- This ring joins the fixed toothed ring of a strain-wave gear to its output bearing, at the hip of a walking robot. Keep the two concentric.
- Datum: the toothed ring's end face. That ring has a 48 mm spigot, 2 mm long, and six M3 screws on a 54 mm circle.
- The bearing's face lies 13.5 mm from the datum. The bearing is 62 mm across and 16 mm long, with six M3 screws on a 56 mm circle.
- A disc, 74 mm across, turns 32 mm from the datum.
- Peak torque is 40 N m; tilting moment up to 58 N m.
- Grease must stay in. An O-ring with a 0.8 mm cord is available for the spigot.
- Between the datum and that disc, nothing else stands within 60 mm of the axis, but the leg's fork swings in to 49 mm when the leg is lowered fully. Twelve are needed a year.

Both seats are round and must share one axis, so I turn the ring from 7075 bar and drill its threads in a jig.

Only 13.5 mm separates the two faces, and each needs M3 threads 10 mm deep with core holes beyond. From opposite sides they would run into each other. I therefore set one ring of six 30 degrees from the other, and each thread passes between its neighbours. At 58 N m the worst bearing screw pulls with 4 x 58 / (6 x 0.056) = 690 N, which ten millimetres of thread carries easily.

The bore is 48 mm, with a 1.1 mm chamfer that squeezes the O-ring against the spigot. The bearing's face has no O-ring, so flange sealant must keep the grease in there. The bearing is centred by a 62.02 mm bore only 3 mm long. Beyond that the rim opens to 63 mm, so the bearing slides in without jamming. The rim ends in a collar 74 mm across and 12 mm high, which stops 2.5 mm short of the turning disc.

The model, in OpenSCAD:

```openscad
// Yaw housing. The datum, the toothed ring's end face, is z = -12.5, and the bearing lies toward -z.

$fn = 96;
eps = 0.01;

PITCH = 0.5;  // M3, ISO 261, coarse
LEAD_IN = 0.4;
ring_d = 62;
ring_circle = 56;
RING_W = 16;
circle_d = 54;
screws = 6;
pilot = 48;
cover = 6;
spline = 6.5;
cup = 20;
CENTRED = 0.02;
// the housing's rim centres the output bearing
RIM_T = 1.5;
RIM_L = 3;
HOUSING_THREAD = 10;
YAW_COLLAR_D = 74;
YAW_COLLAR_H = 12;
O_RING_SEAT = 1.1;

housing_face = -cover - spline;
cup_face = -cover - cup;  // the output bearing begins here
ring_end = cup_face - RING_W;


module ring_of(d, count, start = 0) {
    for (k = [0 : count - 1])
        rotate([0, 0, start + 360 * k / count])
            translate([d / 2, 0, 0])
                children();
}

// Blind threads, with three pitches of core hole under them.
module tap_blind(m, depth) {
    translate([0, 0, -eps]) {
        cylinder(d = m, h = depth + eps);
        cylinder(d = m - PITCH, h = depth + 3 * PITCH + eps);
    }
}

function xy(p) = [p[0], p[1]];
function toward(a, b, c) = a + c * (b - a) / norm(b - a);

// The corners of a turned section (r, z) or (r, z, chamfer), with the chamfers worked in.
function chamfered(profile) =
    let (n = len(profile))
    [for (i = [0 : n - 1])
        let (corner = profile[i], here = xy(corner))
        each len(corner) > 2
            ? [for (j = [i + n - 1, i + 1]) toward(here, xy(profile[j % n]), corner[2])]
            : [here]];

// Its rim runs on into a collar round the output bearing.
r = ring_d / 2;
yaw_housing_profile = [
    [pilot / 2, housing_face, O_RING_SEAT],
    [r, housing_face, LEAD_IN],
    [r, cup_face + RIM_L],
    [r + RIM_T, cup_face + RIM_L, LEAD_IN],
    [r + RIM_T, ring_end + YAW_COLLAR_H],
    [YAW_COLLAR_D / 2, ring_end + YAW_COLLAR_H, LEAD_IN],
    [YAW_COLLAR_D / 2, ring_end, LEAD_IN],
    [r + 0.5, ring_end, LEAD_IN],
    [r + 0.5, cup_face - RIM_L - 0.5],
    [r + CENTRED / 2, cup_face - RIM_L],
    [r + CENTRED / 2, cup_face],
    [pilot / 2, cup_face, LEAD_IN]
];

difference() {
    rotate_extrude($fn = 192)
        polygon(chamfered(yaw_housing_profile));

    translate([0, 0, housing_face])
        ring_of(circle_d, screws, 180 / screws)
            mirror([0, 0, 1])
                tap_blind(3, HOUSING_THREAD);

    translate([0, 0, cup_face])
        ring_of(ring_circle, screws)
            tap_blind(3, HOUSING_THREAD);
}
```
